Raised trim frames the front of a sliding cabinet door, a slab 292 mm wide and 403 mm high. This piece runs up the whole right edge, and other trim butts against its inner edge. A steel hanger, 30 mm wide, lies on it with its back 3 mm in front of the slab. Centred 20 mm from the door's edge and measured down from the top, the hanger's 3.5 mm screws pass at 18.5 and 56.5 mm. M4 screws from behind the slab reach the handle at 162.5 and 258.5 mm. Someone may pull the handle with 150 N. The room is steamy; 20,000 are needed each year.

The hanger sets the thickness at 3 mm, and its 30 mm width suggests the rest: at 40 mm wide, the stile shows 5 mm on each side of it. I saw it from 3 mm MDF, 403 mm long with square ends, glue it to the slab and varnish it.

The 150 N doesn't rely on the glue, because the handle's screws clamp through the stile to the slab. They get 4.5 mm holes, and the hanger's screws get 4 mm holes, so neither cuts a thread in thin board. Both long front edges have a 0.8 mm bevel. It softens the edge under the hand and hides a small step where the other trim meets it.

The model, in OpenSCAD:

```openscad
/*
Right stile, with its front toward +z and its top toward +y.

The origin is in the middle of its back, 201.5 mm below the top edge from which the brief measures.
*/

$fn = 96;

M4_CLEAR = 4.5;
BOARD = 15;
MIDDLE_Z = 1140;
DOOR_H = 403;
DOOR_GAP = 3;
TRIM_W = 40;
TRIM_T = 3;
TRIM_BEVEL = 0.8;
HANGER_SCREWS = [-48, -86];  // from the axle of the hanger's roller, 29.5 mm above the door's top
HANGER_HOLE = 4;
HANDLE_CENTRES = 96;
HANDLE_DROP = 9;
DOOR_Z = MIDDLE_Z + BOARD + DOOR_GAP + DOOR_H / 2;
RAIL_H = 18;
RAIL_LIFT = 1.5;
RAIL_Z = DOOR_Z + DOOR_H / 2 + RAIL_LIFT + RAIL_H / 2;
TREAD_D = 20;
AXLE_Z = RAIL_Z + RAIL_H / 2 + TREAD_D / 2;
HANDS = [-1, 1];
HANDLE_FEET = [for (s = HANDS) s * HANDLE_CENTRES / 2 - HANDLE_DROP];
eps = 0.01;

module hole(y, d) {
    translate([0, y, -eps])
        cylinder(d = d, h = TRIM_T + 2 * eps);
}

module strip() {
    difference() {
        rotate([90, 0, 0])
            linear_extrude(height = DOOR_H, center = true)
                polygon([
                    [-TRIM_W / 2, 0],
                    [TRIM_W / 2, 0],
                    [TRIM_W / 2, TRIM_T - TRIM_BEVEL],
                    [TRIM_W / 2 - TRIM_BEVEL, TRIM_T],
                    [-TRIM_W / 2 + TRIM_BEVEL, TRIM_T],
                    [-TRIM_W / 2, TRIM_T - TRIM_BEVEL]
                ]);

        for (y = HANGER_SCREWS)
            hole(AXLE_Z - DOOR_Z + y, HANGER_HOLE);

        for (y = HANDLE_FEET)
            hole(y, M4_CLEAR);
    }
}

strip();
```
